A depth camera has to ride beside a robot's picking hand. Datum: the tool face's centre, z toward the hand, x toward the camera.

The bracket lies at z 4 on an adapter 63 mm across, under the heads of its four M6 screws on a 50 circle (at 45 degrees to x). The heads are 3.3 high, and the hand's palm begins at z 11. A 34 mm boss passes through the middle, with a 3 mm pin standing 2 mm out of it at 112.5 degrees.

Behind the tool face the wrist is 78 across. The camera, 75 g and 90 x 25 x 25 mm, has two M3 threads 45 apart, along y, in its back. That back is centred at x 62, z -20 and leans 30 degrees outward, so the view clears the closed thumb. Twigs may push it with 20 N. 60 a year.

Between adapter and palm there are 7 mm, and the screw heads take 3.3. So the bracket is 3 mm sheet and leaves 0.7 mm free. It is 5052-H32, which folds without cracking, laser-cut and painted.

A ring, 63 mm outside, goes under the four screws that are there anyway. Its 35.2 mm hole clears the boss, and a notch lets the pin past.

From the ring a neck 36 mm wide runs outward and folds back by 90 degrees. Its inner face stands 42 mm from the axis, 3 mm clear of the wrist. A second fold of 60 degrees brings the end square to the camera's 30 degree lean. Both folds have a 3 mm inside radius.

The end widens to 57 mm, which leaves 6 mm beyond each camera screw. A 20 N push at the camera, about 40 mm from the ring, stresses the neck to 20 x 40 / 54 = 15 MPa, so it springs back.

CAD program (FreeCAD, mm):

```python
"""Camera bracket. A ring under the hand's four screws, cranked back beside the tool flange. The camera leans outward, and looks past the closed thumb."""

import math
import FreeCAD as App
import Part
from FreeCAD import Vector

CLEAR = {2.5: 2.9, 3: 3.4, 4: 4.5, 5: 5.5, 6: 6.6, 8: 9}
ISO_D = 63
ISO_CIRCLE = 50
ADAPTER_T = 4
BOSS_D = 34
CAMERA_BRACKET_T = 3
CAMERA_X = 62
CAMERA_Z = -20
CAMERA_TILT = 30
CAMERA_HOLES = 45
BRACKET_KNEE = 42
BRACKET_NECK = 36
HAND_KEY = (3, 8)
HAND_KEY_AT = 112.5
HAND_KEY_OUT = 2


def outline(corners):
    """A face through corners (x, y); a third number rounds that corner."""
    bends = []
    for before, corner, after in zip([corners[-1], *corners[:-1]], corners, [*corners[1:], corners[0]]):
        p = Vector(*corner[:2])
        size = corner[2] if len(corner) == 3 else 0
        a = (Vector(*before[:2]) - p).normalize()
        b = (Vector(*after[:2]) - p).normalize()
        half = a.getAngle(b) / 2
        reach = size / math.tan(half)
        crown = p + (a + b).normalize() * (size / math.sin(half) - size)
        bends.append((size, p + a * reach, crown, p + b * reach))
    edges = []
    for (size, start, crown, end), following in zip(bends, [*bends[1:], bends[0]]):
        if size:
            edges.append(Part.Arc(start, crown, end).toShape())
        edges.append(Part.LineSegment(end, following[1]).toShape())
    return Part.Face(Part.Wire(edges))


def bent(line, t):
    """The section of a bent sheet: its thickness lies to the left of the line, and each inside radius is one thickness."""
    points = [Vector(*p) for p in line]
    ways = [(b - a).normalize() for a, b in zip(points, points[1:])]
    right, left = [], []
    for p, a, b in zip(points, [ways[0], *ways], [*ways, ways[-1]]):
        q, swing = p + Vector(-a.y - b.y, a.x + b.x, 0) * (t / (1 + a.dot(b))), a.cross(b).z
        radii = ((), ()) if abs(swing) < 1e-6 else ((2 * t,), (t,)) if swing > 0 else ((t,), (2 * t,))
        right.append((p.x, p.y, *radii[0]))
        left.append((q.x, q.y, *radii[1]))
    return outline(right + left[::-1])


CAMERA_SEAT = App.Placement(Vector(CAMERA_X, 0, CAMERA_Z), App.Rotation(Vector(0, 1, 0), CAMERA_TILT))

t, y, neck = CAMERA_BRACKET_T, CAMERA_HOLES / 2 + 6, BRACKET_NECK / 2
plate = CAMERA_SEAT * App.Placement(Vector(0, 0, -CAMERA_BRACKET_T), App.Rotation())
middle, slope = plate.Base, math.tan(math.radians(CAMERA_TILT))

# The cranked neck, drawn in XY and stood up into XZ
section = bent([(0, ADAPTER_T), (BRACKET_KNEE, ADAPTER_T), (BRACKET_KNEE, middle.z + (middle.x - BRACKET_KNEE) * slope), (middle.x, middle.z)], t)
upright = App.Placement(Vector(0, neck, 0), App.Rotation(Vector(1, 0, 0), 90))
crank = section.extrude(Vector(0, 0, 2 * neck)).transformed(upright.toMatrix())

# The camera's plate
seat = outline([(-12, -neck), (-8, -neck, 2), (-8, -y, 3), (7, -y, 3), (7, y, 3), (-8, y, 3), (-8, neck, 2), (-12, neck)])
seat = seat.extrude(Vector(0, 0, t)).transformed(plate.toMatrix())

ring = Part.makeCylinder(ISO_D / 2, t, Vector(0, 0, ADAPTER_T))
p = crank.multiFuse([seat, ring]).removeSplitter()

# The boss opening, with room for the hand's key
boss = Part.makeCylinder(BOSS_D / 2 + 0.6, t, Vector(0, 0, ADAPTER_T))
dx, dy = HAND_KEY_OUT + 0.6, (HAND_KEY[0] + 1.5) / 2
key = outline([(-dx, -dy, 1), (dx, -dy, 1), (dx, dy, 1), (-dx, dy, 1)]).extrude(Vector(0, 0, t))
key.translate(Vector(BOSS_D / 2, 0, ADAPTER_T))
key.rotate(Vector(0, 0, 0), Vector(0, 0, 1), HAND_KEY_AT)
p = p.cut(boss.fuse(key).removeSplitter())

# Screw holes
holes = []
for k in range(4):
    angle = math.radians(45 + 90 * k)
    at = Vector(ISO_CIRCLE / 2 * math.cos(angle), ISO_CIRCLE / 2 * math.sin(angle), ADAPTER_T - 1)
    holes.append(Part.makeCylinder(CLEAR[6] / 2, t + 1.5, at))
for side in (-1, 1):
    hole = Part.makeCylinder(CLEAR[3] / 2, t + 1.5, Vector(0, side * CAMERA_HOLES / 2, -0.5))
    holes.append(hole.transformed(plate.toMatrix()))
for hole in holes:
    p = p.cut(hole)

result = p.removeSplitter()
Part.show(result)
```
